Two tension springs in a breaker hook onto a pin across the handle lever. Lay out that pin.

The lever's legs are 1.5 mm thick, with inner faces 23 mm apart and 3.1 mm holes. The springs hook on 6.95 mm either side of the middle and pull up to 93 N each. On reset the springs pull only about 51 N each, but the middle of the pin also pushes a hardened cradle with about 60 N, sliding along its edge. Two frame plates, 10.8 mm either side of the middle, then stop the pin with up to 80 N each. The case walls stand 0.7 mm outside the legs, and the pin must never work its way out toward them. It goes in from one side, after the lever is in place. 100,000 a year, for 10,000 operations each.

A straight 3 mm pin fits the holes with 0.1 mm of play and gives both spring hooks and cradle the same smooth surface. Shoulders would stop it going in from one side, and the legs already keep their own distance.

It is held by a head at each end, 4.5 mm across and only 0.5 mm high, because the walls leave 0.7 mm. One head is formed with the pin. The other is spun over once the pin is through, so the material must be soft: C10C, cold headed.

Bending governs. A spring acts 5.3 mm from the middle of its leg: 93 × 5.3 = 490 N mm, or 186 MPa. On reset, adding the spring, cradle and stop moments as if they acted the same way gives about 280 MPa. Cold-drawn wire should carry that; the endurance test must confirm wear under the hooks.

CAD program (FreeCAD, mm):

```python
"""Anchor pin."""

import FreeCAD as App
import Part
from FreeCAD import Vector

PLAY = 0.1
PIN_D = 3
HEAD_H = 0.5
FRAME_T = 1.2
LEVER_T = 1.5
FRAME_X = 10.2
LEVER_X = FRAME_X + FRAME_T + PLAY


def stepped(z, *steps):
    """A round piece from z upward, in steps (diameter, length)."""
    pieces = []
    for d, length in steps:
        pieces.append(Part.makeCylinder(d / 2, length, Vector(0, 0, z)))
        z += length
    return pieces[0].multiFuse(pieces[1:]).removeSplitter()


def spun(d, grip, blank):
    """Steps of a pin's tail through a plate, with its head spun over or still standing."""
    return [(d, grip + HEAD_H * 1.5 ** 2)] if blank else [(d, grip), (1.5 * d, HEAD_H)]


blank = False

half = LEVER_X + LEVER_T

result = stepped(-half - HEAD_H, (1.5 * PIN_D, HEAD_H), *spun(PIN_D, 2 * half, blank))
Part.show(result)
```
